Output of a sealed rotary joint, used for steering and for an arm's elbow on a dusty test rover. z = 0 is the face of the driven plate; z rises into the joint.

- Driven plate: centring bore 20 mm, in one use only 3 mm deep; six 4.5 mm holes on a 44 mm circle.
- Fixed cap: 58 mm across, underside at z = 8, with a lip seal for a 30 mm shaft from z = 8 to 12.
- Bearing: 25 x 41 x 8 mm, from z = 14 to 22. Its inner ring must be clamped.
- On top: a clamping disc with a 6 mm centre spigot, held by six M4 screws of class 12.9 on a 17 mm circle, which reach 8.5 mm below it.
- Load: 28 N m of torque, 50 N m of tilting.
- Ten a year.

High-strength screws need a strong thread, and six M4 on a 17 mm circle leave only 2 mm of wall inside a 25 mm bearing seat. That settles 7075 instead of a softer aluminium. At this drilled section 50 N m gives about 38 MPa.

The shaft is turned, then tapped from both ends. Its seat stops 0.08 mm below the bearing's top, so the disc clamps the ring against the shoulder and not against the shaft. The 30 mm land above the flange runs in the lip seal; its wear by dust is to be tested.

The flange is 54 mm across and 7 mm thick, enough for six through-tapped M4. It leaves a 1 mm gap under the cap, which works as a labyrinth ahead of the seal. The centring pilot is 2.5 mm high, so it also clears the shallow bore. A 6 mm bore takes the disc's spigot.

The part in CadQuery (millimetres):

```python
"""Output shaft 14. Here z = 0 is the seat of the joint's circular spline, 44 mm above the driven plate's face."""

import cadquery as cq

PITCH = {2: 0.4, 2.5: 0.45, 3: 0.5, 4: 0.7, 5: 0.8, 6: 1.0}
LEAD_IN = 0.4
SLIP = 0.04  # off a pilot's diameter
NIP = 0.08  # off the depth of a crossed roller bearing's seats, so that both rings are clamped
BOSS_PCD, BOSS_M = 17, 4
SEAT = 22
BEARING = (25, 41, 8)
SEAL = (30, 37)
FLANGE_D, FLANGE_T = 54, 7
OUT_PCD, OUT_M, OUT_SCREWS = 44, 4, 6
PILOT_D = 20
BOSS_THREAD_L = {3: 8, 4: 10, 5: 10}
CAP_T = 5
CAP_SPIGOT = 1
LABYRINTH = 1
PILOT_H = 2.5
OUTPUT_BORE = 6


def output_depth():
    """From the circular spline's seat down to the output face."""
    return SEAT + BEARING[2] + CAP_SPIGOT + CAP_T + LABYRINTH + FLANGE_T


face, land, seat, pilot = -output_depth(), SEAL[0], BEARING[0], PILOT_D - SLIP
shoulder, top = -SEAT - BEARING[2], -SEAT - NIP
thread_l = BOSS_THREAD_L[BOSS_M]

shaft = (
    cq.Workplane("XY", origin=(0, 0, face))
    .circle(FLANGE_D / 2).extrude(FLANGE_T)
    .edges("%CIRCLE").chamfer(LEAD_IN)
    .faces(">Z").workplane()
    .circle(land / 2).extrude(shoulder - face - FLANGE_T)
    .faces(">Z").edges().chamfer(LEAD_IN)
    .faces(">Z").workplane()
    .circle(seat / 2).extrude(top - shoulder)
    .faces(">Z").edges().chamfer(LEAD_IN)
    .faces("<Z").workplane()
    .circle(pilot / 2).extrude(PILOT_H)
    .faces("<Z").edges().chamfer(LEAD_IN)
    .faces(">Z").workplane()
    .hole(OUTPUT_BORE)
    .faces("<Z or >Z").edges(cq.selectors.RadiusNthSelector(0)).chamfer(LEAD_IN)
)

shaft = (
    shaft
    .cut(
        cq.Workplane("XY", origin=(0, 0, top))
        .polarArray(BOSS_PCD / 2, 0, 360, 6)
        .circle(BOSS_M / 2).extrude(-thread_l)
    )
    .cut(
        cq.Workplane("XY", origin=(0, 0, top))
        .polarArray(BOSS_PCD / 2, 0, 360, 6)
        .circle((BOSS_M - PITCH[BOSS_M]) / 2).extrude(-(thread_l + 2 * PITCH[BOSS_M]))
    )
    .cut(
        cq.Workplane("XY", origin=(0, 0, face))
        .polarArray(OUT_PCD / 2, 0, 360, OUT_SCREWS)
        .circle(OUT_M / 2).extrude(FLANGE_T)
    )
)

result = shaft
```
